Users of a motorized laboratory stage need to turn its motor by hand when the power is off, with two fingers, against no more than about 13 mN m. The motor's rear shaft is 3 mm in diameter, stands 8 mm out of the cap and has a flat along it, 1.2 mm from its centre; the part turns with the shaft at up to 1,050 rpm, must not rub on the cap, and must come off for service. The yearly need is 200.

Fingers need grip more than size here: 13 mN m at a radius of 4.5 mm is only 3 N. So the knob is 9 mm across and 8 mm long, turned from 303 stainless, which needs no coating that fingers would wear off.

The outer 4.4 mm has a straight knurl of 30 grooves, 0.2 mm deep. The inner 3.6 mm is a plain hub of 8 mm, which leaves smooth metal for the set screw's thread. That M2 screw bears on the shaft's flat, so the knob can't slip round and the shaft isn't scarred where the knob has to slide off. The hub's wall is 2.5 mm thick, and a 2.5 mm screw on the flat ends 0.3 mm below the surface, clear of the fingers.

The 3 mm bore runs right through. Fitted 0.5 mm off the motor's cap, the knob turns free, and the shaft ends 0.5 mm inside it. All outer edges are chamfered by 0.3 mm.

CAD program (build123d, mm):

```python
"""Knob."""

from math import radians, tan
from typing import NamedTuple
from build123d import *

RIGHT = (1, 0, 0)
ON_BASE = (Align.CENTER, Align.CENTER, Align.MIN)
PITCH = {2: 0.4, 2.5: 0.45, 3: 0.5, 4: 0.7, 6: 1.0}
DRILL_POINT = 140
LEAD_IN = 0.3
SHAFT_D = 3
KNOB_D = 9
KNOB_HUB_D = 8
KNOB_L = 8
KNOB_HUB_L = 3.6
KNURLS, KNURL_DEPTH = 30, 0.2


class Holes(NamedTuple):
    """A group of like holes. Depths count from the mouth; a thread or a reamed bore has its full size that far."""

    name: str
    at: list
    way: tuple
    d: float
    depth: float
    kind: str = "drill"
    through: bool = False
    counterbore: tuple = None
    countersink: float = 0

    @property
    def drill_d(self):
        return {"drill": self.d, "ream": round(self.d - 0.2, 1), "tap": self.d - PITCH.get(self.d, 0)}[self.kind]

    @property
    def drill_depth(self):
        return self.depth + (0 if self.through else {"drill": 0, "ream": 0.6, "tap": 1.6 * PITCH.get(self.d, 0)}[self.kind])

    def seats(self, out=0):
        """Where a screw or pin sits: on the counterbore's floor or the mouth, or so far outside it; z points out."""
        sunk = self.counterbore[1] if self.counterbore else 0
        return [Plane(Vector(p) + Vector(self.way) * (sunk - out), z_dir=-Vector(self.way)).location for p in self.at]


KNOB_THREAD = Holes("set screw thread", [(-KNOB_HUB_D / 2, 0, KNOB_HUB_L / 2 + 0.1)], RIGHT, 2, KNOB_HUB_D / 2 - 1, "tap", True)


def turned(*outline):
    """A solid of revolution about z, from (radius, z) corners."""
    with BuildPart(mode=Mode.PRIVATE) as body:
        with BuildSketch(Plane.XZ):
            with BuildLine():
                Polyline(*outline, close=True)
            make_face()
        revolve(axis=Axis.Z)
    return body.part


def drill(*groups):
    """Cuts groups of holes, each with its counterbore, chamfer and drill point."""
    for h in groups:
        r, core, rim = h.d / 2, h.drill_d / 2, h.countersink / 2
        if h.counterbore:
            mouth = [(h.counterbore[0] / 2, 0), (h.counterbore[0] / 2, h.counterbore[1]), (r, h.counterbore[1])]
        else:
            mouth = [(rim, 0), (r, rim - r)] if rim else [(r, 0)]
        pilot = [(core, h.depth), (core, h.drill_depth)] if core < r else []
        floor = [(0, h.depth)] if h.through else [*pilot, (0, h.drill_depth + core / tan(radians(DRILL_POINT / 2)))]
        cutter = turned((0, 0), *mouth, (r, h.depth), *floor)
        with Locations(*(Plane(p, z_dir=h.way).location for p in h.at)):
            add(cutter, mode=Mode.SUBTRACT)


def rims(part, radius):
    """The round edges of that radius."""
    return part.edges().filter_by(GeomType.CIRCLE).filter_by(lambda e: abs(e.radius - radius) < 1e-4).sort_by(Axis.Z)


def shank(d, length):
    tip = 0.12 * d
    return [(d / 2, tip - length), (d / 2 - tip, -length), (0, -length)]


def cross_recess(z):
    with BuildSketch(Plane.XZ, Plane.YZ) as wings:
        Polygon((-0.35, z - 1.1), (0.35, z - 1.1), (1.05, z), (-1.05, z), align=None)
    extrude(wings.sketch, 0.22, both=True, mode=Mode.SUBTRACT)


def make_countersunk_screw():
    with BuildPart() as screw:
        add(turned((0, 0), (1.9, 0), (1.9, -0.3), (1, -1.2), *shank(2, 5)))
        cross_recess(0)
    return screw.part


sunk = make_countersunk_screw()

with BuildPart() as knob:
    Cylinder(KNOB_HUB_D / 2, KNOB_HUB_L, align=ON_BASE)
    with Locations((0, 0, KNOB_HUB_L)):
        Cylinder(KNOB_D / 2, KNOB_L - KNOB_HUB_L, align=ON_BASE)
    chamfer([*rims(knob, KNOB_D / 2), rims(knob, KNOB_HUB_D / 2)[0]], LEAD_IN)
    Hole(SHAFT_D / 2)
    with BuildSketch(Plane.XY.offset(KNOB_HUB_L)):
        with PolarLocations(KNOB_D / 2 + KNURL_DEPTH, KNURLS):
            RegularPolygon(2 * KNURL_DEPTH, 4)
    extrude(amount=KNOB_L, mode=Mode.SUBTRACT)
    drill(KNOB_THREAD)

result = knob.part
```
